Pressed by a finger through the roof of a small quadcopter, this piece works the power switch on the circuit board below. On the switch's axis, with heights from the aircraft's floor, the switch has a round knob 3.5 mm across whose top is at 28.3 and which sinks 0.25 at 1.6 N, above a body that ends at 24.8; the roof has an 8.0 opening, its outer face is at about 30.5, and a guide round the opening ends at 28.5 on the inside. It must not fall out through the roof or hold the switch down, and the yearly need is 200,000, for dry air.

The switch's own spring returns the button, so the piece only passes on the push and stays captive. A small ABS moulding does both.

The cap is 7.6 across, with 0.2 of room all round in the opening, and its crown is at 30.9, about 0.4 proud of the roof. A finger finds it, and the roof takes most of a hard press.

Below the roof a 9.2 flange can't pass the opening. Its top is at 28.2, which leaves 0.3 under the guide, so the roof never presses on the switch.

The bore is 3.47 for the 3.5 knob and ends on a shoulder at the knob's top, which sets the height. This 0.03 grip is light; the flange holds the button if it lets go. The crown is cored from below to 1.3 thick.

The model, in CadQuery:

```python
"""Button. A cap pressed on the switch's knob, down to a shoulder. It stands so little proud that the roof takes most of a hard press."""

import math

import cadquery as cq

RIB = 1.1
LEAD_IN = 0.3
GRIP = 0.03  # the bore is this much under the knob that it grips
BOARD_T = 0.8
BOARD_Z = 20.5
BOARD_TOP = BOARD_Z + BOARD_T
BUTTON_D = 7.6
BUTTON_TOP = 30.9
BUTTON_GUIDE_Z = 28.5
BUTTON_FLANGE_D = 9.2
BUTTON_FLOAT = 0.3
SWITCH_H = 7
SWITCH_KNOB_D = 3.5

seat, shoulder, bore = BOARD_TOP + SWITCH_H, BUTTON_GUIDE_Z - BUTTON_FLOAT, (SWITCH_KNOB_D - GRIP) / 2
flange, edge = shoulder - RIB, (BUTTON_D / 2 - 0.05 - LEAD_IN, BUTTON_TOP - 0.25)
foot = flange - 0.6

# The domed top is a sphere centred on the axis
crown = BUTTON_TOP - edge[1]
dome_r = (edge[0] ** 2 + crown**2) / (2 * crown)
half = math.asin(edge[0] / dome_r) / 2
dome_mid = (dome_r * math.sin(half), BUTTON_TOP - dome_r * (1 - math.cos(half)))

result = (
    cq.Workplane("XZ")
    .moveTo(0, BUTTON_TOP)
    .threePointArc(dome_mid, edge)
    .lineTo(edge[0] + LEAD_IN, edge[1] - LEAD_IN)
    .lineTo(BUTTON_D / 2, shoulder)
    .lineTo(BUTTON_FLANGE_D / 2, shoulder)
    .lineTo(BUTTON_FLANGE_D / 2, flange)
    .lineTo(bore + RIB, flange)
    .lineTo(bore + RIB - 0.05, foot)
    .lineTo(bore + LEAD_IN, foot)
    .lineTo(bore, foot + LEAD_IN)
    .lineTo(bore, seat)
    .lineTo(bore - 0.4, seat)
    .lineTo(bore - 0.45, BUTTON_TOP - 1.3)
    .lineTo(0, BUTTON_TOP - 1.3)
    .close()
    .revolve(360, (0, 0, 0), (0, 1, 0))
)
```
